Design the arm that turns a steering servo's motion into link travel. It fits a steel shaft with a 25-tooth spline, 7.95 mm across, that stands 5.5 mm above the servo's housing and has an M3 thread in its end for an 8 mm long screw with a 7 mm flange. Links bolt on with M3 studs at 27 and 32.5 mm from the shaft's axis. The outer one pulls with 54 N at the servo's peak of 1.77 N·m, and stones on the track reverse that load sharply, so the arm must not rock on its spline. It may stand up to 10 mm above the housing and has to clear it all round. It works in dust; 20,000 are needed a year.

Serrations, tapered outline and pockets in one piece point to die casting, in A380. A core pin forms the 25 serrations, 4.2 mm deep, with 1° of draft. A drafted socket cannot fit tightly all along, so a 0.7 mm slit behind the hub and an M2.6 × 10 screw across it clamp the arm to the shaft. That takes out the rocking.

The spline bottoms in the socket, so the arm sits 1.3 mm above the housing, and its 7 mm hub ends at 8.3 mm. A 45° mouth leads the spline in.

The arm tapers from 8 mm radius at the hub to 5.2 mm at the tip and is 5.5 mm thick. Pockets 1.2 mm deep on both faces leave a 1.6 mm rim. Near the hub 54 N then bends it at about 9 MPa, which leaves plenty for shocks. The M3 link holes are tapped right through.

CAD program (FreeCAD, mm):

```python
"""Horn. Die-cast, with its parting through the clamp screw's axis and its serrations on a core pin.

Drawn upward from its underside, on the shaft's axis; the housing lies 1.3 mm below z = 0."""

import math
import FreeCAD as App
import Part
from FreeCAD import Vector

DRAFT = 1
FLOOR_R = 0.4
SPLINE_TEETH = 25
HORN_THREAD_D = 3
HORN_HUB_R, HORN_TIP_R, HORN_T, HORN_HOLES, HORN_DRAFT, HORN_EDGE_R = 8, 5.2, 5.5, (27, 32.5), 3, 0.5
HORN_H, HORN_CONE_D, HORN_CBORE_D, HORN_CBORE_DEPTH, HORN_BORE_D = 7, (14.4, 10.4), 8.4, 1.4, 3.4
SCALLOP_D, SCALLOP_Y = 6, 8.8
HORN_SEAT_D, HORN_SEAT_DEPTHS, HORN_RIM, HORN_WEB_DEPTH = 7.4, (0.8, 1.8), 1.6, 1.2
HORN_WEB_CORNER_R = 0.8
HORN_FLANK = 90 - math.degrees(math.asin((HORN_HUB_R - HORN_TIP_R) / HORN_HOLES[1]))
CLAMP_X, CLAMP_Z, CLAMP_R, CLAMP_HALF, CLAMP_NOSE, SLIT_W = -6.2, 3.5, 3.3, 3.6, (6, 1.9), 0.7
CLAMP_SCREW_D, CLAMP_SCREW_L, CLAMP_CLEAR_D, CLAMP_HEAD_ROOM_D = 2.6, 10, 2.8, 4.8
CLAMP_SEAT = CLAMP_SCREW_L - CLAMP_NOSE[0]  # from the slit to the head, so that the tip ends flush
HORN_SOCKET_DEPTH, HORN_SOCKET_TIP_D, HORN_SOCKET_ROOT_D, HORN_MOUTH_D, HORN_SOCKET_DRAFT = 4.2, 8.1, 7, 8.5, 1


def polar(radius, degrees):
    return radius * math.cos(math.radians(degrees)), radius * math.sin(math.radians(degrees))


def line(a, b):
    return Part.LineSegment(a, b).toShape()


def arc(a, b, c):
    return Part.Arc(a, b, c).toShape()


def edges_at(part, z):
    return [e for e in part.Edges if abs(e.BoundBox.ZMin - z) + abs(e.BoundBox.ZMax - z) < 0.001]


def tapered(outline, z, height, taper):
    """A prism that narrows from its outline at z, upward or, with a negative height, downward."""
    inset = abs(height) * math.tan(math.radians(taper))
    return Part.makeLoft([outline(z), outline(z + height, inset)], True, True)


def drafted(diameter, height, degrees=DRAFT):
    """The radius that is left of a round face after that height of draft."""
    return diameter / 2 - height * math.tan(math.radians(degrees))


def horn_outline(z, inset=0):
    hub_r, tip_r = HORN_HUB_R - inset, HORN_TIP_R - inset
    (hub_x, hub_y), (tip_x, tip_y) = polar(hub_r, HORN_FLANK), polar(tip_r, HORN_FLANK)
    tip_x += HORN_HOLES[1]
    return Part.Wire([
        arc(Vector(hub_x, hub_y, z), Vector(-hub_r, 0, z), Vector(hub_x, -hub_y, z)),
        line(Vector(hub_x, -hub_y, z), Vector(tip_x, -tip_y, z)),
        arc(Vector(tip_x, -tip_y, z), Vector(HORN_HOLES[1] + tip_r, 0, z), Vector(tip_x, tip_y, z)),
        line(Vector(tip_x, tip_y, z), Vector(hub_x, hub_y, z)),
    ])


def horn_web_outline(z, inset=0):
    """The pocket between the hub and the first hole's seat, with its corners rounded."""
    seat_r = HORN_SEAT_D / 2 + HORN_RIM
    normal = Vector(*polar(1, HORN_FLANK), 0)
    along = Vector(normal.y, -normal.x, 0)
    corners = []
    for x, radius, side in ((0, HORN_HUB_R, 1), (HORN_HOLES[0], seat_r, -1)):
        middle = Vector(x, 0, z)
        rise = HORN_HUB_R - HORN_RIM - HORN_WEB_CORNER_R - x * normal.x
        run = side * math.sqrt((radius + HORN_WEB_CORNER_R) ** 2 - rise ** 2)
        centre = middle + normal * rise + along * run
        inward = (middle - centre).normalize()
        between = (inward + normal).normalize()
        corners.append([centre + d * (HORN_WEB_CORNER_R - inset) for d in (inward, between, normal)])
    (a1, a2, a3), (b1, b2, b3) = corners
    (c1, c2, c3), (d1, d2, d3) = [[Vector(p.x, -p.y, p.z) for p in corner] for corner in corners]
    return Part.Wire([
        arc(a1, a2, a3),
        line(a3, b3),
        arc(b3, b2, b1),
        arc(b1, Vector(HORN_HOLES[0] - seat_r - inset, 0, z), d1),
        arc(d1, d2, d3),
        line(d3, c3),
        arc(c3, c2, c1),
        arc(c1, Vector(HORN_HUB_R + inset, 0, z), a1),
    ])


def horn_socket_outline(z):
    """The serrations that take the output spline; they widen toward the mouth by their draft."""
    draft = (HORN_SOCKET_DEPTH / 2 - z) * math.tan(math.radians(HORN_SOCKET_DRAFT))
    corners = ((HORN_SOCKET_TIP_D, -0.08), (HORN_SOCKET_TIP_D, 0.08), (HORN_SOCKET_ROOT_D, 0.37), (HORN_SOCKET_ROOT_D, 0.63))
    points = [Vector(*polar(d / 2 + draft, (k + share) * 360 / SPLINE_TEETH), z) for k in range(SPLINE_TEETH) for d, share in corners]
    return Part.makePolygon(points + points[:1])


machined = True

horn = tapered(horn_outline, CLAMP_Z, HORN_T - CLAMP_Z, HORN_DRAFT)
horn = horn.fuse(tapered(horn_outline, CLAMP_Z, -CLAMP_Z, HORN_DRAFT)).removeSplitter()
horn = horn.makeFillet(HORN_EDGE_R, edges_at(horn, 0) + edges_at(horn, HORN_T))
horn = horn.fuse(Part.makeCone(HORN_CONE_D[0] / 2, HORN_CONE_D[1] / 2, HORN_H - HORN_T, Vector(0, 0, HORN_T))).removeSplitter()
for side in (-1, 1):
    horn = horn.cut(Part.makeCone(SCALLOP_D / 2, drafted(SCALLOP_D, -HORN_H, 3 * HORN_DRAFT), HORN_H, Vector(0, side * SCALLOP_Y, HORN_T)))

nose_y, nose_r = CLAMP_NOSE
profile = [Vector(CLAMP_X - r, y, CLAMP_Z) for r, y in ((0, nose_y), (nose_r, nose_y - 0.1), (CLAMP_R, CLAMP_HALF), (CLAMP_R, -CLAMP_HALF), (nose_r, 0.1 - nose_y), (0, -nose_y))]
barrel = Part.Face(Part.makePolygon(profile + profile[:1])).revolve(Vector(CLAMP_X, 0, CLAMP_Z), Vector(0, 1, 0), 360)
horn = horn.fuse(barrel).removeSplitter()

web = tapered(horn_web_outline, HORN_T, -HORN_WEB_DEPTH, 4 * HORN_DRAFT)
horn = horn.cut(web.makeFillet(FLOOR_R, edges_at(web, HORN_T - HORN_WEB_DEPTH)))
horn = horn.cut(tapered(horn_web_outline, 0, HORN_WEB_DEPTH, 4 * HORN_DRAFT))
for x, depth in zip(HORN_HOLES, HORN_SEAT_DEPTHS):
    horn = horn.cut(Part.makeCone(drafted(HORN_SEAT_D, depth, 3 * HORN_DRAFT), HORN_SEAT_D / 2, depth, Vector(x, 0, HORN_T - depth)))
horn = horn.cut(Part.makeCone(drafted(HORN_CBORE_D, HORN_CBORE_DEPTH, 3 * HORN_DRAFT), HORN_CBORE_D / 2, HORN_CBORE_DEPTH, Vector(0, 0, HORN_H - HORN_CBORE_DEPTH)))
horn = horn.cut(Part.makeLoft([horn_socket_outline(z) for z in (0, HORN_SOCKET_DEPTH)], True, True))
horn = horn.cut(Part.makeCone(HORN_MOUTH_D / 2, HORN_MOUTH_D / 4, HORN_MOUTH_D / 4))  # leads the spline in
if machined:
    horn = horn.cut(Part.makeCylinder(HORN_BORE_D / 2, HORN_H))
    for x in HORN_HOLES:
        horn = horn.cut(Part.makeCylinder(HORN_THREAD_D / 2, HORN_H, Vector(x, 0, 0)))
    # The clamp: a slit behind the hub, and a screw across it
    horn = horn.cut(Part.makeBox(2 * HORN_HUB_R, SLIT_W, HORN_H, Vector(-2 * HORN_HUB_R, -SLIT_W / 2, 0)))
    horn = horn.cut(Part.makeCylinder(CLAMP_SCREW_D / 2, HORN_HUB_R, Vector(CLAMP_X, 0, CLAMP_Z), Vector(0, 1, 0)))
    horn = horn.cut(Part.makeCylinder(CLAMP_CLEAR_D / 2, HORN_HUB_R, Vector(CLAMP_X, 0, CLAMP_Z), Vector(0, -1, 0)))
    horn = horn.cut(Part.makeCylinder(CLAMP_HEAD_ROOM_D / 2, HORN_HUB_R, Vector(CLAMP_X, -CLAMP_SEAT, CLAMP_Z), Vector(0, -1, 0)))

result = horn.removeSplitter()
Part.show(result)
```
